- Carries one rotor blade and turns it in pitch. Datum: mast axis; x out along the blade, y toward its leading edge.
- Inboard, a spindle's eye ends at x 112. On its 25 mm shank run two needle bearings (32 outside, x 113 to 167) and a thrust bearing (42 outside) whose inner face is at x 168. A seal for a 42 mm seat, pressed in at x 179.5 to 183.5, keeps the bearing's grease in.
- Outboard, the blade's root, 43.8 mm high, swings ±8° on an upright 20 mm pin at x 270.
- Two damper blocks between stop plates, 44 mm high together, are held by M6 bolts at x 200, y ±38.
- The pitch link's ball is centred at x 80, y -98, on the flap axis. It bears on a face 9 mm from its centre, with an M8 screw that enters 17 mm.
- Pull 25 kN at 719 rpm; link about 100 N steady.
- Outdoors. 180 a year.

A pull of 25 kN enters at the pin and leaves through the thrust bearing, so I want one unbroken piece between them, pitch horn included. It is milled from 7075.

The barrel is 50 mm wide and 60 high round a 31.94 mm bore, a press fit for the needle bearings. At x 168 the bore opens to 42 mm. That shoulder has about 580 mm² and takes the thrust at 43 MPa.

Outboard the grip becomes a fork with a 44 mm gap and 8 mm cheeks. At the pin each cheek has about 326 mm² left beside the hole: 12.5 kN / 326 = 38 MPa. The gap's inner corners have a 6.5 mm radius, which suits a cutter and eases the stress. The cheeks widen at x 200 to take the damper bolts.

The horn is a 20 mm thick bar that sweeps back from the trailing side to the flap axis, so flapping doesn't change pitch. Its M8 thread is 20 mm deep.

The part in build123d (millimetres):

```python
"""Grip."""

import functools
import math
from build123d import *

PITCH = {3: 0.5, 4: 0.7, 5: 0.8, 6: 1, 8: 1.25, 10: 1.5, 12: 1.75, 16: 2}
CLEAR = {3: 3.4, 4: 4.5, 5: 5.5, 6: 6.6, 8: 9, 10: 11, 12: 13}
CORE = {3: 2.5, 4: 3.3, 5: 4.2, 6: 5, 8: 6.8, 10: 8.5, 12: 10.2}
LEAD_IN = 0.5  # chamfer at the bore's mouth
PRESS = 0.06
ON = (Align.CENTER, Align.CENTER, Align.MIN)


def tan(degrees):
    return math.tan(math.radians(degrees))


def facing(at, way, x_dir=None):
    """A place whose z points along way."""
    return Location(Plane(origin=at, x_dir=x_dir, z_dir=way))


def figure(*corners, plane=Plane.XY):
    """A closed outline. (x, y) is a corner, (x, y, r) a rounded one, and [x, y] a point that an arc between its neighbours passes through."""
    with BuildSketch(plane) as sketch:
        with BuildLine():
            ring = [*corners, corners[0]]
            for k, (a, b) in enumerate(zip(ring, ring[1:])):
                if isinstance(b, list):
                    ThreePointArc(a[:2], tuple(b), ring[k + 2][:2])
                elif not isinstance(a, list):
                    Line(a[:2], b[:2])
        make_face()
        for x, y, r in (c for c in corners if len(c) == 3):
            fillet(sketch.vertices().sort_by_distance((x, y, 0))[0], r)
    return sketch.sketch


def turned(section):
    with BuildPart() as piece:
        revolve(figure(*section, plane=Plane.XZ), Axis.Z)
    return piece.part


@functools.cache
def tapped(d, depth):
    """A blind tapped hole from z = 0 down; its core is drilled two pitches deeper."""
    floor = -depth - 2 * PITCH[d]
    return turned([(0, 0), (0, floor - CORE[d] / 2 / tan(70)), (CORE[d] / 2, floor), (CORE[d] / 2, -depth), (d / 2, -depth), (d / 2, 0)])


@functools.cache
def seat(d, depth):
    """A bored seat from z = 0 down, with its lead-in."""
    return turned([(0, 0), (0, -depth), (d / 2, -depth), (d / 2, -LEAD_IN), (d / 2 + LEAD_IN, 0)])


BALL_HALF = 9


def lug_face(r, azimuth, z):
    """Where a ball at radius r bears on its lug; z is the bolt's axis, and runs clockwise from the lug to the bolt's head."""
    return Rot(0, 0, azimuth) * facing((r, BALL_HALF, z), (0, -1, 0), (1, 0, 0))


FLAP_X, LAG_X, PIN_D = 80, 270, 20  # each blade pulls 25 kN at 719 rpm: 255 MPa in the pins
EYE_END = 112
FORK_W = 60
GRIP_BORE = 32
THRUST_X = 168
THRUST_SEAT = 42
GRIP_X, GRIP_HALF, GRIP_GAP, GRIP_GAP_X = EYE_END + 0.3, 25, 44, 184
HORN = (FLAP_X, -98)  # the pitch link's ball lies on the flap axis
HORN_R, HORN_AZIMUTH, HORN_BAR = math.hypot(*HORN), math.degrees(math.atan2(HORN[1], HORN[0])), 20
HORN_THREAD = 20
DAMPER_BOLT = (200, 38)
CUFF_X = 240


def horn_face():
    return lug_face(HORN_R, HORN_AZIMUTH, 0)


bolt_x, bolt_y = DAMPER_BOLT
half_plan = [(GRIP_X, GRIP_HALF - 3), (GRIP_X + 12, GRIP_HALF, 20), (164, GRIP_HALF, 20), (bolt_x - 12, bolt_y + 14, 10), (CUFF_X - 6, bolt_y + 14, 14), (LAG_X + 24, 16, 14)]
plan = figure(*[(p[0], -p[1], *p[2:]) for p in half_plan], *reversed(half_plan))
on_horn = lambda r, along: tuple((Rot(0, 0, HORN_AZIMUTH) * Pos(HORN_R + r, BALL_HALF + along)).position)[:2]
inner, outer = on_horn(-HORN_BAR / 2, 0), on_horn(HORN_BAR / 2, 0)
root = 22  # the horn sweeps into the barrel's side
horn = figure(inner, outer, (*on_horn(HORN_BAR / 2, 56), 40), (bolt_x, -bolt_y - 14), (bolt_x, 0), (GRIP_X, 0), (GRIP_X, -root), (GRIP_X, inner[1] - (GRIP_X - inner[0]) / tan(HORN_AZIMUTH), 12))
with BuildPart() as grip:
    extrude(plan, FORK_W / 2, both=True)
    extrude(horn, HORN_BAR / 2, both=True)
    with BuildSketch(Plane.XZ):
        with Locations((GRIP_GAP_X, 0)):
            RectangleRounded(150, GRIP_GAP, 6.5, align=(Align.MIN, Align.CENTER))
    extrude(amount=80, both=True, mode=Mode.SUBTRACT)
    with Locations(facing((GRIP_X, 0, 0), (-1, 0, 0))):
        add(seat(GRIP_BORE - PRESS, 75), mode=Mode.SUBTRACT)
    with Locations(Plane.YZ.offset(THRUST_X)):
        Cylinder(THRUST_SEAT / 2, 20, align=ON, mode=Mode.SUBTRACT)
    with Locations(horn_face()):
        add(tapped(8, HORN_THREAD), mode=Mode.SUBTRACT)
    with Locations((LAG_X, 0)):
        Cylinder(PIN_D / 2, FORK_W, mode=Mode.SUBTRACT)
    with Locations((bolt_x, bolt_y), (bolt_x, -bolt_y)):
        Cylinder(CLEAR[6] / 2, FORK_W, mode=Mode.SUBTRACT)

result = grip.part
```
